One fastening is needed at the supply side of each switch pole. It holds three layers together and carries 20 A between the outer two. From the top, the datum, these are a brass support 0.5 mm thick, a phenolic floor of 2.0 mm and a brass terminal of 1.0 mm, all with 2.2 mm holes.

On top there is a flat 4.0 mm across, and a rocking blade passes 1.9 mm above it. Underneath, the terminal's neck is 4.6 mm wide. The joint must stay tight at 65 °C plus its own heat, without cracking the floor, and is never taken apart. Each switch has two: 500,000 a year.

A permanent joint that also carries current suits a solid copper rivet, cold-headed from wire and upset after fitting. Copper is soft enough to close without a hard blow on the phenolic.

The shank is 2.0 mm, an easy fit in the 2.2 mm holes. It carries 20 / 3.14 = 6.4 A/mm² over a grip of only 3.5 mm. The head, 3.6 × 0.8 mm, sits on the 4.0 mm flat and stays 1.1 mm below the blade.

The tail starts 1.8 mm long and is upset to 3.2 mm across and 0.7 mm high, the same volume of metal. That spreads the clamp over the terminal's neck.

The weak point is that the clamp passes through plastic. If the phenolic shrinks or relaxes the joint loses pressure, so its resistance needs a heat-cycling test.

The model, in OpenSCAD:

```openscad
// Centre rivet.

$fn = 96;

FLOOR = 2.8;
SEAT_H = 0.8;
CRADLE_T = 0.5;
RIVET_D = 2.0;
RIVET_HEAD = 3.6;
HEAD_H = 0.8;
HEAD_R = 0.2;  // rounding of the head's top edge
// the upset tail, in shank diameters
TAIL_D = 1.6;
TAIL_H = 0.35;
LUG_T = 1.0;
GRIP = FLOOR - SEAT_H + LUG_T;

module rivet(d, head_d, head_h, grip) {
    tail_r = TAIL_D * d / 2;
    tail_z = -grip - TAIL_H * d;

    rotate_extrude()
        polygon(concat(
            // tail
            [[0, tail_z], [tail_r, tail_z], [tail_r, -grip]],
            // shank
            [[d / 2, -grip], [d / 2, 0]],
            // head
            [[head_d / 2, 0]],
            [for (i = [0:16]) let (a = i * 90 / 16)
                [head_d / 2 - HEAD_R + HEAD_R * cos(a),
                 head_h - HEAD_R + HEAD_R * sin(a)]],
            [[0, head_h]]
        ));
}

rivet(d = RIVET_D, head_d = RIVET_HEAD, head_h = HEAD_H, grip = CRADLE_T + GRIP);
```
